At the mouth of our fire nozzle the water must spread into a hollow jet. Design the body that it flows round.

It slides onto a stem with a 42 mm thread, against a shoulder 50.8 mm across, which is the datum. A nut, 65 mm across flats, holds it from the front. The nozzle's lip is 200 mm in diameter and lies 35 mm ahead of the shoulder. A loose ring, 10 mm thick and 63.5 mm across, goes either under the nut or behind the part. The first setting must pass 8,000 l/min and the second 18,000 l/min, at 40 m/s; expect the jet to shrink to about 80 % of the gap. The nut should end up at the same place both times.

A foam deflector, 196 mm across, is screwed to the front with four M6 on a 140 mm circle and centres on a 95.7 mm lip, 3 mm long.

Full pressure is 16 bar. Ten a year.

The two flows need 3,300 and 7,500 mm² of full-speed water, so gaps of roughly 4,200 and 9,400 mm². A cone from 64 to 196 mm over 42 mm of length gives about 4,300 and 9,300 mm². With the ring under the nut, the lip stands 7 mm from the cone; with the ring behind, the part moves 10 mm forward and the gap grows to 15 mm.

The front has a pocket 10 mm deep. The clamped thickness is therefore 40 mm, and with the ring always 50 mm, so the nut doesn't move. At 96 mm across, the pocket also centres the deflector's lip.

At 16 bar the water pushes with 48 kN. Through the 63.5 mm ring this presses on the pocket's floor with 27 MPa, which 6061 bears easily. The M6 threads are 15 mm deep and leave about 6 mm of metal before the cone.

It is turned from bar.

The part in FreeCAD (millimetres):

```python
"""Baffle."""

import math
import FreeCAD as App
import Part
from FreeCAD import Vector

PITCH = {3: 0.5, 4: 0.7, 5: 0.8, 6: 1, 8: 1.25, 10: 1.5, 12: 1.75, 16: 2, 20: 2.5}


def polar(radius, angle):
    return radius * math.cos(math.radians(angle)), radius * math.sin(math.radians(angle))


def circle_of(radius, count, start=0):
    return [polar(radius, start + 360 * k / count) for k in range(count)]


def half_section(*points):
    """The face of a turned piece from (diameter, z) pairs."""
    corners = [Vector(d / 2, 0, z) for d, z in points]
    return Part.Face(Part.makePolygon(corners + corners[:1]))


def blind_tap(d, depth):
    """What a tap and its drill take out below z = 0."""
    drill_depth = depth + 2.5 * PITCH[d]
    thread = Part.makeCylinder(d / 2, depth, Vector(0, 0, -depth))
    drill = Part.makeCylinder(round(d - PITCH[d], 1) / 2, drill_depth, Vector(0, 0, -drill_depth))
    return thread.fuse(drill).removeSplitter()


BAFFLE_D = 196
BAFFLE_L = 50
BAFFLE_RECESS = 10
BAFFLE_POCKET = 96
STEM_THREAD = 42
DEFLECTOR_SCREWS = circle_of(70, 4, 45)

bore, floor = STEM_THREAD + 0.3, BAFFLE_L - BAFFLE_RECESS
profile = half_section(
    (bore, 0),
    (64, 0),
    (BAFFLE_D, BAFFLE_L - 8),
    (BAFFLE_D, BAFFLE_L - 1),
    (BAFFLE_D - 2, BAFFLE_L),
    (BAFFLE_POCKET, BAFFLE_L),
    (BAFFLE_POCKET, floor),
    (bore, floor),
)
baffle = profile.revolve(Vector(0, 0, 0), Vector(0, 0, 1), 360)
tap = blind_tap(6, 15)
baffle = baffle.cut([tap.translated(Vector(x, y, BAFFLE_L)) for x, y in DEFLECTOR_SCREWS])

result = baffle
Part.show(result)
```
